- Carries one of two bearings beside a cart's wheel, under a pad.
- Datum: wheel axis and the wheel's middle plane.
- Wheel: hub face at 40 mm; rim face at 50, outside a 290 mm circle.
- Bearing: 140 x 33 mm. One design serves a floating bearing (1.5 mm either way) and one located by a 2.5 mm ring.
- Seal toward the wheel: 100 x 120 x 12. Away from it: a cap with a spigot 140 x 8, and four M10 screws on a 162 mm circle.
- Pad face 117 mm above the axis, less 2 mm of shim. M20 bolts 234 apart, 78 from the middle plane, with 2 mm of adjustment each way. Jack screws push on the ends, between ears 280 apart.
- Grease port M8 x 1 underneath.
- 26 kN upward, 6 kN along the axle; dust.
- 800 a year.

A round body with a wide foot, 800 times a year, suits sand casting. Ductile iron takes the wheel's knocks without cracking. The mould parts at the cap's face, with 1.5° of draft from there.

The bearing seat is 44 mm deep. Bearing and spigot take 41, so 3 mm remain: 1.5 either way for the floating bearing, or the 2.5 mm ring with 0.5 of play, so that the cap still seats.

Toward the wheel the body narrows to a 148 mm nose, which reaches inside the rim to 3 mm from the hub. It holds the seal against a 2 mm lip. The full body, of 92 mm radius, starts beyond the rim.

The foot is 276 x 48 mm and 28 thick at its bolts, milled on top and at its ends for the jack screws, which have 2 mm each way. Its 24 mm holes give the M20 bolts the same, with spot faces below. The bore is turned to H7.

The part in CadQuery (millimetres):

```python
"""Bearing housing. The origin is on the wheel's axis, at the nose's face, 43 from the wheel's middle plane; z runs away from the wheel and y up to the pad."""

import cadquery as cq

BEARING_OD = 140
BEARING_W = 33
H7_FIT = 0.03
BEARING_AT = 58
SHOULDER_D = 100
WHEEL_SEAL = (100, 120, 12)
HOUSING_AT, HOUSING_W, HOUSING_R, HOUSING_LIP = 43, 59, 92, 2
FOOT_Z, FOOT_L, FOOT_W, FOOT_T, FOOT_GRID, FOOT_HOLE, FOOT_SPOT = 115, 276, 48, 28, 234, 24, 40
CAST_DRAFT, CAST_STOCK = 1.5, 3
CAP_PCD = 162
CAP_THREAD = 20
NIPPLE_Z, NIPPLE_SPOT, NIPPLE_THREAD = BEARING_AT - HOUSING_AT + BEARING_W / 2, 89, 11  # the port over the bearing's grease groove
FOOT_AT = HOUSING_AT + HOUSING_W - FOOT_W / 2


def revolved(points):
    """A round piece from half its section, as (radius, height)."""
    return cq.Workplane("XZ").polyline(points).close().revolve(360, (0, 0), (0, 1))


def housing_casting():
    """The housing as cast, parted at the cap's face."""
    boss, back, corner = BEARING_OD / 2 + 4, HOUSING_W - FOOT_W, 4
    r, end, ear, seat = HOUSING_R, FOOT_L / 2 + CAST_STOCK, FOOT_Z - FOOT_T - CAST_STOCK, FOOT_Z + CAST_STOCK
    body = (
        cq.Workplane("XY", origin=(0, 0, HOUSING_W))
        .moveTo(-r, 0)
        .threePointArc((0, -r), (r, 0))
        .lineTo(r, ear - corner)
        .tangentArcPoint((r + corner, ear), relative=False)
        .lineTo(end, ear)
        .lineTo(end, seat)
        .lineTo(-end, seat)
        .lineTo(-end, ear)
        .lineTo(-r - corner, ear)
        .tangentArcPoint((-r, ear - corner), relative=False)
        .close()
        .extrude(-FOOT_W, taper=CAST_DRAFT)
    )
    nose = (
        revolved([(0, 0), (boss, 0), (boss + back / 2, back), (boss + back, back), (boss + back, back + 1), (0, back + 1)])
        .edges(cq.selectors.RadiusNthSelector(1))
        .fillet(4)
    )
    return body.union(nose)


def housing_bore_points():
    """Bearing seat, seal seat and lip, from the cap's face to the wheel's."""
    seat, seal, lip, floor = (BEARING_OD + H7_FIT) / 2, WHEEL_SEAL[1] / 2, SHOULDER_D / 2 + 3, BEARING_AT - HOUSING_AT
    return [(seat + 1, HOUSING_W), (seat, HOUSING_W - 1), (seat, floor), (seal + 0.5, floor), (seal, floor - 1), (seal, HOUSING_LIP), (lip, HOUSING_LIP), (lip, 0)]


cap_holes = (
    cq.Workplane("XY", origin=(0, 0, HOUSING_W))
    .polarArray(CAP_PCD / 2, 45, 360, 4)
    .circle(10 / 2)
    .extrude(-CAP_THREAD)
    .polarArray(CAP_PCD / 2, 45, 360, 4)
    .circle(8.5 / 2)
    .extrude(-CAP_THREAD - 5)
)

foot_points = [(-FOOT_GRID / 2, 0), (FOOT_GRID / 2, 0)]
foot_holes = (
    cq.Workplane("XZ", origin=(0, FOOT_Z - FOOT_T, FOOT_AT - HOUSING_AT))
    .pushPoints(foot_points)
    .circle(FOOT_HOLE / 2)
    .extrude(-FOOT_T)
    .pushPoints(foot_points)
    .circle(FOOT_SPOT / 2)
    .extrude(10)
)

nipple_port = (
    cq.Workplane("XZ", origin=(0, -NIPPLE_SPOT, NIPPLE_Z))
    .pushPoints([(0, 0)])
    .circle(16 / 2)
    .extrude(10)
    .pushPoints([(0, 0)])
    .circle(8 / 2)
    .extrude(-NIPPLE_THREAD)
    .pushPoints([(0, 0)])
    .circle(7 / 2)
    .extrude(-25)
)

housing = (
    housing_casting()
    .intersect(cq.Workplane("XY").box(FOOT_L, 2 * FOOT_Z, 2 * HOUSING_W))
    .cut(revolved([(0, HOUSING_W), *housing_bore_points(), (0, 0)]))
    .cut(cap_holes)
    .cut(foot_holes)
    .cut(nipple_port)
)

result = housing
```
